- Closes the after end of a battery tube that is also the skid of an underwater vehicle. It is opened to change the pack, and slides over ledges and concrete.
- Number needed: 120 a year.
- Positions run from the tube's end, inward.
- The tube is aluminium, 50 mm outside. Its seal bore is 48.2 mm for 7.5 mm, with the mouth eased to 49 mm; then comes an M48 x 1 thread to 17 mm. O-ring 44 x 2.
- At 15 mm inward a pack stop, a ring of 43.6 mm inside and 46 mm outside, must bear on the cap. It presses with about 60 N.
- A stack of 25 mm trim weights on an M3 screw, 6 mm off the axis, reaches toward the cap. The weights may come to 4.5 mm outside the tube's end, the screw's tip to 10 mm outside.
- Sea water at 1.5 MPa pushes the cap inward with about 2.7 kN.

A thread that is opened often in salt water shouldn't seize, so I turn the cap from black acetal, which can't corrode against the aluminium tube and slides well on concrete.

The outside is a 2 mm band and a 25 mm radius ball, with no edge to catch. The plug is 15 mm long, so its end face meets the pack stop.

Inside, a 39 mm hollow runs to 10 mm beyond the tube's end. The weights reach 18.5 mm from the axis and clear it by 1 mm. The hollow then tapers with the ball, whose wall is nowhere under about 3.9 mm: 1.5 x 25 / (2 x 3.9) = 5 MPa.

The O-ring's groove has a 45 mm root, which squeezes the 2 mm cord by 20%. The narrow shoulder on the tube's end is the most loaded spot. If the thread took nothing, it would bear 2,700 N on 78 mm², or 35 MPa, about half of acetal's yield.

CAD program (build123d, mm):

```python
"""Rear cap. z runs outward from the tube's end, so the brief's inward positions are negative."""

from build123d import *

LENGTH = 490
TUBE_D = 50
TUBE_L = 436
TUBE_SEAL_D, TUBE_SEAL_L = 48.2, 7
CAP_THREAD = 48
CAP_SPIGOT = 15
CAP_BAND = (LENGTH - TUBE_L - TUBE_D) / 2
CAP_GROOVE = (45, -4.9, 2.65)  # root, start, width; O-ring 44 x 2
CAP_RELIEF = (46.4, -TUBE_SEAL_L - 2, 2.15)
VALVE_D, VALVE_HEAD, VALVE_SEAT, VALVE_L = 5, 8.5, 23.5, 10
SLIDE = 0.05  # play of a sliding fit, off the shaft
CUT = Mode.SUBTRACT


def outline(points, plane=Plane.XY):
    """A closed figure. A third number is the radius of the arc to that point, positive anticlockwise."""
    with BuildSketch(plane) as figure:
        with BuildLine():
            for a, b in zip(points, [*points[1:], points[0]]):
                if len(b) > 2:
                    RadiusArc(a[:2], b[:2], -b[2])
                else:
                    Line(a[:2], b)
        make_face()
    return figure.sketch


def backwards(points):
    """The same open path from its other end."""
    turned = points[::-1]
    return [(*p[:2], -q[2]) if len(q) > 2 else p[:2] for p, q in zip(turned, [(), *turned])]


def half_section(outside, inside=()):
    """The section of a turned piece from its two profiles (radius, z), both with z rising."""
    return outline([*outside, *backwards(list(inside))], Plane.XZ)


def groove(root, start, width):
    """The section of an outside groove."""
    return half_section([(root / 2 + 5, start), (root / 2 + 5, start + width)], [(root / 2, start), (root / 2, start + width)])


def disc(d, plane=Plane.XY, at=((0, 0),), bore=0):
    """Circles or rings on a plane."""
    with BuildSketch(plane) as figure:
        with Locations(*at):
            Circle(d / 2)
            if bore:
                Circle(bore / 2, mode=CUT)
    return figure.sketch


def at_z(z):
    return Plane.XY.offset(z)


CAP_TIP = CAP_BAND + TUBE_D / 2
CAP_PLUG = [(CAP_THREAD / 2 - 0.8, -CAP_SPIGOT), (CAP_THREAD / 2, 0.8 - CAP_SPIGOT), (CAP_THREAD / 2, -TUBE_SEAL_L - 1),
            (TUBE_SEAL_D / 2 - SLIDE, -TUBE_SEAL_L), (TUBE_SEAL_D / 2 - SLIDE, 0), (TUBE_D / 2, 0)]
CAP_BALL = [(TUBE_D / 2, CAP_BAND), (0, CAP_TIP, TUBE_D / 2)]
REAR_HOLLOW = [(19.5, -CAP_SPIGOT), (19.5, 10), (12.5, 18.5), (0, 18.5)]
FRONT_HOLLOW = [*REAR_HOLLOW[:2], *((r, VALVE_SEAT - VALVE_L) for r in (17, 12.5, 0))]
valve = False

with BuildPart() as part:
    revolve(half_section(CAP_PLUG + CAP_BALL, FRONT_HOLLOW if valve else REAR_HOLLOW), Axis.Z)
    revolve(groove(*CAP_GROOVE), Axis.Z, mode=CUT)
    revolve(groove(*CAP_RELIEF), Axis.Z, mode=CUT)
    if valve:
        extrude(disc(VALVE_HEAD, at_z(VALVE_SEAT)), 5, mode=CUT)
        extrude(disc(VALVE_D), CAP_TIP, mode=CUT)

result = part.part
```
